Background: the last planet carrier of a tiny gearhead passes its torque to a worm shaft. Distances are from the back face of the worm's thrust bearing, plus toward the motor.

Requirements:
- Carry three planets on a 2.45 mm radius, 120° apart, each 1.7 mm wide with a 1.4 mm bore, lying from 1.95 to 3.65. The next carrier's face is at 3.75.
- Drive the worm's tail: 2.98 mm across, flats 2.2 mm apart, from 0.25 to 1.75.
- Turn inside a 7.2 mm room that ends in a wall at 0.65. A 4.8 mm hole leads on through the wall to the bearing.
- Never touch the bearing's standing washer, though the worm can move 0.03 mm toward it.
- Carry 160 mN m at peak, about 1,130 rpm, in grease.
- 3,000 pieces a year.

Each planet loads its pin with 160 / (3 × 2.45) = 22 N. A pin of 1.3 mm, loaded 0.95 mm from its root, sees about 96 MPa. That is low enough for pins moulded in one with the plate, and it saves pressing 9,000 loose pins a year into place. 42CrMo4 has strength to spare here.

The plate is 6.6 mm across and 1 mm thick, and leaves 0.2 mm to the wall. On its own it would grip only 0.9 mm of the tail, so a 4.2 mm hub adds 0.6 mm and reaches into the wall's hole. It ends 0.25 mm from the bearing washer, well over the worm's 0.03 mm of movement.

The socket goes right through, so one core pin forms it. It is 3.03 mm across with flats 2.25 mm apart, which leaves a thin gap for retaining compound while the flats carry the torque. The pins are 1.75 mm long, with 0.15 mm chamfers to lead the planets on.

The model, in CadQuery:

```python
"""Second carrier. Its z = 0 is the plate's face on the planets' side, 1.85 mm from the thrust bearing's back face, and z runs toward the bearing, against the brief's distances."""

import cadquery as cq

GLUE_PLAY = 0.05
END_PLAY = 0.05
SEAT_PLAY = 0.02  # in each close seat that is glued
THIN_LEAD_IN = 0.2
THRUST_BORE = 3
TAIL_D = THRUST_BORE - SEAT_PLAY
TAIL_FLATS = 2.2
PLANETS, ORBIT_R = 3, 2.45
PLANET_W, PLANET_BORE, PIN_PLAY = 1.7, 1.4, 0.1
PIN_D, PIN_L, PIN_LEAD_IN = PLANET_BORE - PIN_PLAY, PLANET_W + END_PLAY, 0.15
CARRIER_D, CARRIER_T = 6.6, 1
CARRIER_HUB_D, CARRIER_HUB_L = 4.2, 0.6  # it stays clear of the thrust bearing over the worm's end play


def planet_pins():
    return (
        cq.Workplane("XY")
        .polarArray(ORBIT_R, 0, 360, PLANETS)
        .circle(PIN_D / 2)
        .extrude(-PIN_L)
    )


def tail_socket():
    socket = (
        cq.Sketch()
        .circle((TAIL_D + GLUE_PLAY) / 2)
        .rect(CARRIER_D, TAIL_FLATS + GLUE_PLAY, mode="i")
    )
    return cq.Workplane("XY").placeSketch(socket).extrude(CARRIER_T + CARRIER_HUB_L)


carrier = (
    cq.Workplane("XY")
    .circle(CARRIER_D / 2)
    .extrude(CARRIER_T)
    .faces(">Z")
    .workplane()
    .circle(CARRIER_HUB_D / 2)
    .extrude(CARRIER_HUB_L)
    .union(planet_pins())
)
carrier = carrier.faces("<Z").edges().chamfer(PIN_LEAD_IN)
carrier = carrier.cut(tail_socket())
carrier = (
    carrier.faces(">Z")
    .wires(cq.selectors.LengthNthSelector(0))
    .edges()
    .chamfer(THIN_LEAD_IN)
)

result = carrier
```
